Hold a 0.33 kg motor controller on top of a carbon tube, 50 mm in diameter, that is a drone's arm and must not be drilled to hold it. Measured from the tube's axis, the undersides of the controller's two ears lie 20 mm up. They have four M4 threads, 10 mm deep, at ±20 mm along the tube and ±32 mm across it, and the controller's own base already rests on the tube. The joint has to stay tight under rotor vibration, and to come apart with hand tools from below. It is exposed to pesticide and rain. Each drone has four, which makes 1,600 a year.

A saddle that pulls up from below grips the tube without a hole in it. Its section is the same all along, so it is a 64 mm length sawn from a 6061-T6 extrusion, drilled with four 4.5 mm holes and anodised.

The lower half follows the tube with a 3 mm wall. Above the tube's middle the walls go straight up, 50 mm apart, so the clamp slips on from below. They end in flanges 6 mm thick and 73 mm wide overall. The flange tops stand 18 mm above the axis, 2 mm short of the controller's ears. That gap lets the screws draw clamp and controller together on the tube before the faces meet. An M4 x 16 screw passes the flange and the gap and still has 8 mm of thread.

The open gap also sets a limit, since each screw pulls 5.5 mm outside the middle of its wall. At 3 kN each, usual for a stainless M4, the two screws on a side would bend the 64 x 3 mm wall at about 340 MPa, and 6061-T6 yields at 240. So they must be tightened to 0.5 N m only. That gives about 0.6 kN each and 70 MPa in the wall, and still presses the clamp on the tube with 2.5 kN. Thread lock keeps the screws from working loose under vibration.

The model, in CadQuery:

```python
"""Controller clamp."""

import cadquery as cq

SIDES = (1, -1)
TUBE_D = 50
STRAP_X, STRAP_L, STRAP_R, STRAP_TOP = -140, 64, 28, 18
STRAP_SCREWS = [(STRAP_X + sx * 20, sy * 32) for sx in SIDES for sy in SIDES]
CLEAR = {3: 3.4, 4: 4.5, 5: 5.5, 6: 6.6}


def trough(r, top):
    """A half round of radius r below the tube's axis, with straight sides up to top."""
    return (
        cq.Workplane("YZ")
        .moveTo(-r, top)
        .lineTo(-r, 0)
        .threePointArc((0, -r), (r, 0))
        .lineTo(r, top)
        .close()
        .extrude(STRAP_L / 2, both=True)
    )


STRAP_HOLES = [(x - STRAP_X, y) for x, y in STRAP_SCREWS]

flange = (
    cq.Workplane("XY")
    .box(STRAP_L, 2 * STRAP_SCREWS[0][1] + 9, 6)
    .edges("|X")
    .fillet(1)
    .translate((0, 0, STRAP_TOP - 6 / 2))
)

holes = (
    cq.Workplane("XY", origin=(0, 0, STRAP_TOP))
    .pushPoints(STRAP_HOLES)
    .circle(CLEAR[4] / 2)
    .extrude(-7)
)

strap = (
    trough(STRAP_R, STRAP_TOP)
    .union(flange)
    .cut(trough(TUBE_D / 2, STRAP_R))
    .cut(holes)
)

result = strap
```
